Six of these hold the cover of an insulated electrical wall box. Depths count from the top of the tube in the cover through which each one passes.

- Tube: outside about 18 mm; recess 14.8 mm wide to depth 7; then a lip with a round internal thread 14 x 2 (core 12.2) to depth 10; then a free bore of 14.6.
- Box: the same thread from depth 36 to 65.
- The screw must stay in the cover when undone, yet come wholly out of the box's thread.
- Turned with an 8 mm hexagon key, to 1.5 N m.
- Dust and hosing, but tube and box thread lie outside the cover's seal, so water may pass through the screw; it can be touched, so it must not conduct.
- 12,000 a year.

The screw can be touched and is hosed down, so it is injection moulded in PA6-GF30. At 12,000 a year the mould can carry two slides for collar, neck and thread.

The 14 x 2 thread is 24 mm long, from depth 36 to 60. It passes the lip once, at assembly. After that an 11.4 mm neck runs free in the lip's 12.2 mm core. The screw can rise 26 mm before its thread meets the lip again, and leaves the box's thread after 24, so it comes free and stays captive.

The key socket is 9.5 mm deep and reaches below the head. A 14.2 mm collar there leaves 2.3 mm round its corners and centres the screw in the recess. A 6.5 mm bore, cored from both ends, keeps the neck's wall near 2.5 mm. At 1.5 N m the pull is roughly 535 N, or 8 MPa in the neck. The 19.5 mm head covers the tube.

CAD program (build123d, mm):

```python
"""Cover screw. Cored from both ends. Its neck runs free in the cover's threaded lip."""

from build123d import *

DRAFT = 1
BORE_DRAFT = 0.5
ROOT_R, EDGE_R = 1, 1
SEAT_PLAY = 0.3  # a side, round what is screwed down in a moulding
THREAD_SINK = 7
TUBE_H = 29
SCREW_D = 14
SCREW_THREAD_L = 24
SCREW_NECK_D = 11.4
SCREW_BORE = 6.5
SCREW_THREAD = (-TUBE_H - THREAD_SINK, -TUBE_H - THREAD_SINK - SCREW_THREAD_L)
KNOB_D, KNOB_H, KNOB_EDGE_R, COLLAR_D, COLLAR_L = 19.5, 6, 2.5, 14.2, 6.5
KEY_SOCKET, KEY_DEPTH, KEY_MOUTH_D, KEY_LEAD = 8.3, 9.5, 10.5, 1.5  # for a hexagon key of 8


def disc(d, at=((0, 0),)):
    with BuildSketch() as sketch:
        with Locations(*at):
            Circle(d / 2)
    return sketch.sketch


def hexagon(across):
    with BuildSketch() as sketch:
        RegularPolygon(across / 2, 6, major_radius=False)
    return sketch.sketch


def pad(sketch, z0, z1, taper=0, mode=Mode.ADD):
    """Extrudes the sketch from z0 to z1; with a taper it narrows toward z1, with a negative one it widens."""
    neutral = Plane((0, 0, z0), z_dir=(0, 0, z1 - z0))
    solids = extrude(Pos(0, 0, z0) * sketch, abs(z1 - z0), dir=neutral.z_dir, mode=Mode.PRIVATE).solids()
    if taper:
        solids = [s.draft(s.faces().filter_by(Plane.XY, reverse=True), neutral, taper) for s in solids]
    add(solids, mode=mode)


def pocket(sketch, z0, z1, taper=0):
    pad(sketch, z0, z1, taper, Mode.SUBTRACT)


def level(part, z):
    """The edges that lie at the height z."""
    return part.edges().filter_by(lambda e: all(abs((e @ t).Z - z) < 0.001 for t in (0, 0.3, 1)))


def roots(part, z):
    """The edges round what stands on the flat faces at the height z."""
    faces = part.faces().filter_by(Plane.XY).filter_by_position(Axis.Z, z - 0.001, z + 0.001)
    return [edge for face in faces for wire in face.inner_wires() for edge in wire.edges()]


(neck, tip), floor = SCREW_THREAD, KNOB_H - KEY_DEPTH
with BuildPart() as screw:
    pad(disc(KNOB_D), 0, KNOB_H, DRAFT)
    fillet(level(screw, KNOB_H), KNOB_EDGE_R)
    pad(disc(COLLAR_D), 0, -COLLAR_L)
    pad(disc(SCREW_NECK_D), -COLLAR_L, neck)
    pad(disc(SCREW_D), neck, tip)
    fillet(roots(screw, 0), SEAT_PLAY)
    fillet(roots(screw, -COLLAR_L) + roots(screw, neck), ROOT_R)
    chamfer(level(screw, tip), EDGE_R)
    pocket(hexagon(KEY_SOCKET), KNOB_H, floor, BORE_DRAFT)
    fillet(level(screw, floor), ROOT_R / 2)
    pocket(disc(KEY_MOUTH_D), KNOB_H, KNOB_H - KEY_LEAD, 45)
    for z in (floor, tip):
        pocket(disc(SCREW_BORE), z, (floor + tip) / 2, BORE_DRAFT)

result = screw.part
```
